- A sloping panel in front of a toy driver, which carries the steering post.
- It rises forward at 42 degrees. Datum: middle of its lower edge, on the underside; lengths run up the slope.
- It lies on the edges of two upright plates, 2.5 mm thick, with inner faces 35 mm apart. Each has a round-headed tab, 9.5 mm long up the slope, centred at 10.5 mm. The tabs pass through the panel and are locked above it with rubber rings of 11 mm outside diameter.
- The steering post is a 2.5 mm plate that stands across the truck on the panel's middle. Its 9.5 mm wide tab goes down through the panel at 10.5 mm and is ringed underneath.
- A cross wall limits the length to 24 mm. The cab walls are 65 mm apart.
- A child turns and pulls the toy steering wheel.
- Black on top; 30,000 a year, used indoors.

Three tabs meet this panel at the same height on the slope, so it can be a plain plate with three slots. I laser cut it from 2.5 mm MDF with the black print on top.

All slots are 9.8 × 2.8 mm, which gives each tab 0.3 mm of play. The outer two run up the slope, 18.75 mm either side of the middle, over the supporting plates. The middle one runs across, for the steering post. The two supports, 37.5 mm apart, bear a push on the wheel. A child's pull lifts the panel off them, and then only the two outer rings hold it down. The post's ring underneath takes the whole pull and each outer ring half of it, so the post's ring should slip first; how hard a pull the three rings bear is still to be tried.

The panel is 46 mm wide, which leaves nearly 3 mm of board outside the outer slots. The rings overhang the edge by about 1 mm. At 23 mm long, the panel stops short of the cross wall. Its lower and upper edges each have a shallow recess in the middle, and the outer corners are rounded.

The part in FreeCAD (millimetres):

```python
"""Dashboard."""

import math

import FreeCAD as App
import Part
from FreeCAD import Vector

T = 2.5
PLAY = 0.3  # of a tab in its slot: 0.1 for the cut and 0.2 for the board's thickness (EN 622-1)
RING_TAB = 9.5
SPINE_Y = 17.5
DASH_LENGTH = 21
DASH_HALF = 23
DASH_RING = 10.5
DASH_EDGE = [(T, 5), (0, 5, 0.5), (0, DASH_HALF, 2), (DASH_LENGTH + 2, DASH_HALF, 3), (DASH_LENGTH + 2, 8, 3), (DASH_LENGTH - 2, 6, 1)]


def at(point, angle=0):
    return App.Placement(Vector(*point, 0), App.Rotation(Vector(0, 0, 1), angle))


def outline(corners):
    points = [Vector(u, v, 0) for u, v, *radius in corners]
    bends = []  # the points where each corner starts and ends, with the middle of its arc
    for i, (u, v, *radius) in enumerate(corners):
        corner = points[i]
        if not radius:
            bends.append([corner])
            continue
        r = radius[0]
        back = (points[i - 1] - corner).normalize()
        ahead = (points[(i + 1) % len(points)] - corner).normalize()
        half_angle = back.getAngle(ahead) / 2
        setback = r / math.tan(half_angle)
        middle = corner + (back + ahead).normalize() * (r / math.sin(half_angle) - r)
        bends.append([corner + back * setback, middle, corner + ahead * setback])
    edges = []
    for i, bend in enumerate(bends):
        edges.append(Part.LineSegment(bends[i - 1][-1], bend[0]).toShape())
        if len(bend) == 3:
            edges.append(Part.Arc(*bend).toShape())
    return Part.Face(Part.Wire(edges))


def both_edges(half):
    """The corners of one half, and their mirror image about u, the middle line up the slope."""
    return half + [(u, -v, *rest) for u, v, *rest in reversed(half)]


def slot(length, play=PLAY):
    length, width = length + play, T + play
    return Part.makeBox(length, width, T, Vector(-length / 2, -width / 2, 0))


def across(u, inner):
    """Middles of the slots for a pair of lengthwise plates, in a plate that lies along u."""
    return (u, inner + T / 2), (u, -inner - T / 2)


part = outline(both_edges(DASH_EDGE)).extrude(Vector(0, 0, T))
places = [at(point) for point in across(DASH_RING, SPINE_Y)] + [at((DASH_RING, 0), 90)]
for place in places:
    part = part.cut(slot(RING_TAB).transformed(place.toMatrix()))

result = part
Part.show(result)
```
